Hot refrigerant in the plinth of a cooled incubator must give about 250 W to the room's air: the compressor's 200 W and some 50 W drawn from the chamber. It runs through eight straight copper tubes, 10 mm across, in two upright rows of four with 40 mm between neighbours, and a 120 mm fan moves air across them from front to rear or back. Measured from the middle of the rear row, on the fan's axis, the surface that sheds this heat has room to the fan's plate 27.5 mm behind, a filter mat 60 mm in front, side plates 96 mm to each side, a foot plate 83 mm below and a deck 90 mm above; 300 sets are needed a year.

Bare tubes have far too little surface, so they carry 62 aluminium fins. Each is 80 mm deep, 150 mm high and 0.2 mm thick, and both faces together give 62 × 2 × 11,300 mm² = 1.4 m². At an assumed 25 W/m² K, 250 W then needs about 7 °C over the air, which is to be tested.

The fins are stamped: 18,600 a year from one small tool pay for it, and ductile 3003 lets the holes be drawn into collars. The collars, 2.8 mm high, space the fins at 3 mm and give heat a wide path from the tube. Their bore is 9.97 mm, so tubes expanded to 10 mm grip them.

Lips along the top and bottom edges close the channels there, so air crosses the full depth. The pack ends 7.5 mm short of the fan's plate, and air from its corners can reach the round opening.

The model, in CadQuery:

```python
"""Fin pack."""

import cadquery as cq


def row(count, pitch):
    return [(k - (count - 1) / 2) * pitch for k in range(count)]


FINS = 62
FIN_T = 0.2
FIN_PITCH = 3
FIN_H = 150
FIN_HOLE = 9.97
HOT_ROWS = 2
COIL_PITCH = 40
COIL_X = 120
COIL_Z = row(4, COIL_PITCH)

U_HALF = COIL_PITCH / 2


def tubes(rows):
    """Where the tubes cross the fins, as (y, z), in their order along the pipe, from the bottom up."""
    return [(COIL_PITCH * j, z) for k, z in enumerate(COIL_Z) for j in range(rows)[::(-1) ** k]]


rows = HOT_ROWS
width = (FINS - 1) * FIN_PITCH + FIN_T

fins = (
    cq.Workplane("XZ", origin=(0, rows * COIL_PITCH - U_HALF, 0))
    .rect(width, FIN_H)
    .pushPoints([(x, 0) for x in row(FINS - 1, FIN_PITCH)])
    .rect(FIN_PITCH - FIN_T, FIN_H - 2 * FIN_T)
    .extrude(rows * COIL_PITCH)
)
collars = (
    cq.Workplane("YZ")
    .pushPoints(tubes(rows))
    .circle(FIN_HOLE / 2 + FIN_T)
    .extrude(width / 2, both=True)
)
holes = (
    cq.Workplane("YZ")
    .pushPoints(tubes(rows))
    .circle(FIN_HOLE / 2)
    .extrude(COIL_X, both=True)
)

result = fins.union(collars).cut(holes)
```
